- Trim ring that frames a dark, round lens on each front corner of a small drone. It is decoration; nothing looks through it.
- Lens: a disc 8 mm across and 1.1 mm thick, with a small moulding stub in the middle of its back.
- It mounts on a flat, upright face, 1.2 mm thick. The face has a slot open at the top, 5.1 mm wide at the bezel's centre, with a round end 2.55 mm below that centre.
- Room from the same centre: 5.3 mm up to the edge of the top cover, and 6.2 mm sideways to the brow.
- No load but handling; outdoors in strong sun.
- Two per drone, 100,000 a year.

With no load to carry, the bezel only has to locate itself, hold the lens and keep its colour in the sun. It is injection-moulded in ASA and glued on.

A 5 mm spigot, 1.3 mm long, drops into the slot's round end and passes through the 1.2 mm wall. That centres the bezel, which is then squared by eye. The body is 12 x 10.2 mm, which stays inside the cover's edge and the brow. Its 2.2 mm depth takes a lens recess 1.2 mm deep and leaves a 1 mm floor.

The recess is 8.06 mm across, with a 0.3 mm lead-in, and the lens lies 0.1 mm below the rim. A 2.5 mm hole through floor and spigot gives the lens's stub somewhere to go; without it the disc would rock. The front edge is rounded to 0.6 mm. The tool parts at the back face and needs no slide.

CAD program (CadQuery, mm):

```python
"""Eye bezel."""

import cadquery as cq

LEAD_IN = 0.3
EYE_W, EYE_H, EYE_DEPTH, EYE_D = 12, 10.2, 2.2, 8


def make_eye_bezel():
    bezel = (
        cq.Workplane("XY")
        .box(EYE_W, EYE_H, EYE_DEPTH, centered=(True, True, False))
        .edges("|Z")
        .fillet(2.4)
        .faces(">Z")
        .edges()
        .fillet(0.6)
    )
    bezel = bezel.union(cq.Workplane("XY").circle(5 / 2).extrude(-1.3))  # spigot
    bezel = bezel.faces("<Z").edges().chamfer(LEAD_IN)
    return (
        bezel.faces(">Z")
        .workplane(origin=(0, 0, EYE_DEPTH))
        .cboreHole(2.5, EYE_D + 0.06, 1.2)
        .faces(">Z")
        .edges(cq.selectors.RadiusNthSelector(-1))
        .chamfer(LEAD_IN)
    )


result = make_eye_bezel()
```
